A forward-looking stereo camera on a vineyard rover loses contrast when high sun strikes its lenses. It needs a roof. Datum: midway between two upright M8 rods, at the height where the roof rests on their nuts.

- Rods 82 to the left and right, of steel, 44 free between the nuts that lock them below and the nuts under the roof.
- Camera: 157 wide, 36 high, from 68 to 116 ahead of the datum, its top 38 below.
- Lenses: 22 diameter bezels with 16 mm glass, 60 left and right, centred 56 below, at the camera's front.
- Keep the whole glass in shadow when the sun stands 65° high ahead or 30° high at the side.
- Keep the view free up to 45° above the horizontal.
- A hand or a shoot may press on the front edge with 50 N.
- No more than 500 wide.
- Needed: 1 a year, outdoors.

Two angles set the front edge. At 150 mm ahead of the rods it stands about 35 mm before the glass. The lowest point of the glass is then shaded from 61° upward, and the view from its top stays free to about 53°. A longer roof would shade more but come into the picture.

The sides reach 190 mm. That is 122 mm past the glass, so side sun is kept off from 28° upward. Behind the rods 28 mm is enough to carry the holes.

A flat plate needs no folds, so it is one laser cut in 3 mm 5052 aluminium, 178 × 380 mm, with 5 mm corners and white powder coat to stay cooler. Gripped along its whole width, it would bend about 1 mm under 50 N at the front edge. But only two nuts hold it, each 13 mm wide: if the bending spreads from them at 45°, it comes to 3.4 mm. The rods tilt as well and add about 1.4 mm, so the edge gives 2.5 to 5 mm, far less than the 38 mm down to the camera. The two 9 mm holes pass the M8 rods, and nuts above and below clamp the plate.

The model, in CadQuery:

```python
"""Sun shade."""

import cadquery as cq

BOTH = (-1, 1)
CLEAR = {3: 3.4, 4: 4.5, 5: 5.5, 6: 6.6, 8: 9, 10: 11, 12: 13.5}  # ISO 273 medium
SHADE_ROD_Y = 82
SHADE_T = 3


result = (
    cq.Workplane("XY")
    .box(28 + 150, 2 * 190, SHADE_T, centered=False)
    .translate((-150, -190, 0))
    .edges("|Z")
    .fillet(5)
    .faces(">Z")
    .workplane(origin=(0, 0, 0))
    .pushPoints([(0, s * SHADE_ROD_Y) for s in BOTH])
    .hole(CLEAR[8])
)
```
